Holds the middle of a printer's cross shaft, and the motor that drives it.

- Datum: the shaft's axis; y to the back, z up.
- Shaft 12 mm in a 6001 bearing (28 x 8 mm), put in from the right. A cap holds it with M3 screws at (-13, -13) and (13, 13).
- Frame rail behind and below: inner face at y = 2, top at z = -32, the corner between them rounded to 4 mm, M5 threads in that face at z = -43 and -61.
- Motor plate: 5 mm thick, 60 wide, its lower edge near z = 21. It slides 3 mm up or down to tension the belt, and is clamped by M5 screws at (±22, 32). Its right face must be level with the bearing's.
- Motor: 1.2 kg, axis 71.6 mm above the shaft, peak torque 0.95 N m.
- Air at 70 °C; 150 a year.

If bearing and motor sit on one piece, the belt's tension closes inside it and hardly loads the frame screws. I mill that piece from 12 mm 6061 and anodise it.

The shaft lies almost over the rail's inner face, so the mount is a leg with a head. The leg, 18 mm deep, goes down the rail's face and takes two M5 screws. The head, 60 mm wide, reaches back over the rail and clears its top by 4 mm, so only the leg's face locates it. The inner corner has a 5.5 mm radius, which an end mill leaves in one pass.

The bearing seat is 8 mm deep with a 24 mm hole behind it; the 2 mm shoulder stops the outer ring. Across the top a step 5 mm deep and 21 mm high takes the motor plate. That brings the two faces level, and 7 mm remain for the M5 threads.

The model, in CadQuery:

```python
"""Y motor mount. About the Y shaft, whose middle bearing it carries; it reaches over the rear rail, clear of it, and is screwed to its inner face."""

import math
import cadquery as cq

CLEAR = {3: 3.4, 4: 4.5, 5: 5.5, 6: 6.6}  # clearance holes, ISO 273 medium
LEAD_IN = 0.5  # chamfer at the mouth of each seat
TUBE = 40
PAD_T = 10
FRAME_Y = 678
FRAME_TOP = 1358
INNER_Y = FRAME_Y - TUBE
BELTS = {3: (0.38, 1.2, 1.28, 1.9, 1.2, 1.3), 5: (0.57, 1.75, 2.16, 3.1, 1.5, 2)}
Y_TEETH = 30
BLOCK_H = 28
END_PLATE_T = 8
BEARING_D = 28
BEARING_W = 8
Y_SHAFT_Y = 636
BEARING_CAP_HOLES = 26
BEARING_CAP_DEEP = 9
BEARING_SHOULDER_D = 24
Y_MOUNT_T, Y_MOUNT_W, Y_MOUNT_SCREWS, MOUNT_T = 12, 60, (1329, 1347), 5
Y_MOUNT_SEAT, Y_MOUNT_LEG, Y_SLIDE_SCREWS = (18, 39), 18, ((-22, 32), (22, 32))  # from the Y shaft
RAIL_Z = FRAME_TOP + PAD_T
BEAM_Z = RAIL_Z + BLOCK_H + END_PLATE_T


def pulley_radius(teeth, pitch):
    return teeth * pitch / (2 * math.pi) - BELTS[pitch][0]


Y_SHAFT_Z = BEAM_Z - pulley_radius(Y_TEETH, 3)

step_y, step_z, half = INNER_Y - Y_SHAFT_Y, FRAME_TOP - Y_SHAFT_Z + 4, Y_MOUNT_T / 2
low, top, side, leg = FRAME_TOP - TUBE - Y_SHAFT_Z, Y_MOUNT_SEAT[1], Y_MOUNT_W / 2, step_y - Y_MOUNT_LEG

front = cq.Workplane("YZ", origin=(half, 0, 0))
inner_face = cq.Workplane("XZ", origin=(0, step_y, 0))

body = (
    cq.Workplane("YZ", origin=(-half, 0, 0))
    .polyline([(leg, low), (step_y, low), (step_y, step_z), (side, step_z), (side, top), (-side, top), (-side, -10), (leg, step_z)])
    .close()
    .extrude(Y_MOUNT_T)
)
body = body.edges("|X and >Z").fillet(3)
body = body.edges(cq.selectors.NearestToPointSelector((0, step_y, step_z))).fillet(5.5)
body = body.edges(cq.selectors.NearestToPointSelector((0, leg, step_z))).fillet(8)

body = body.cut(
    front.center(0, sum(Y_MOUNT_SEAT) / 2)
    .rect(Y_MOUNT_W, Y_MOUNT_SEAT[1] - Y_MOUNT_SEAT[0])
    .extrude(-MOUNT_T)
)

# housing seat 6001
body = body.cut(front.circle(BEARING_D / 2).extrude(-BEARING_W))
body = body.edges(cq.selectors.NearestToPointSelector((half, 0, 0))).chamfer(LEAD_IN)
body = body.cut(front.circle(BEARING_SHOULDER_D / 2).extrude(-Y_MOUNT_T))

body = body.cut(
    front.rarray(BEARING_CAP_HOLES, BEARING_CAP_HOLES, 2, 1)
    .circle(3 / 2)
    .extrude(-BEARING_CAP_DEEP)
    if False
    else front.pushPoints([(-BEARING_CAP_HOLES / 2, -BEARING_CAP_HOLES / 2), (BEARING_CAP_HOLES / 2, BEARING_CAP_HOLES / 2)])
    .circle(3 / 2)
    .extrude(-BEARING_CAP_DEEP)
)
body = body.cut(front.pushPoints(Y_SLIDE_SCREWS).circle(5 / 2).extrude(-Y_MOUNT_T))
body = body.cut(
    inner_face.pushPoints([(0, z - Y_SHAFT_Z) for z in Y_MOUNT_SCREWS])
    .circle(CLEAR[5] / 2)
    .extrude(Y_MOUNT_LEG)
)

result = body
```
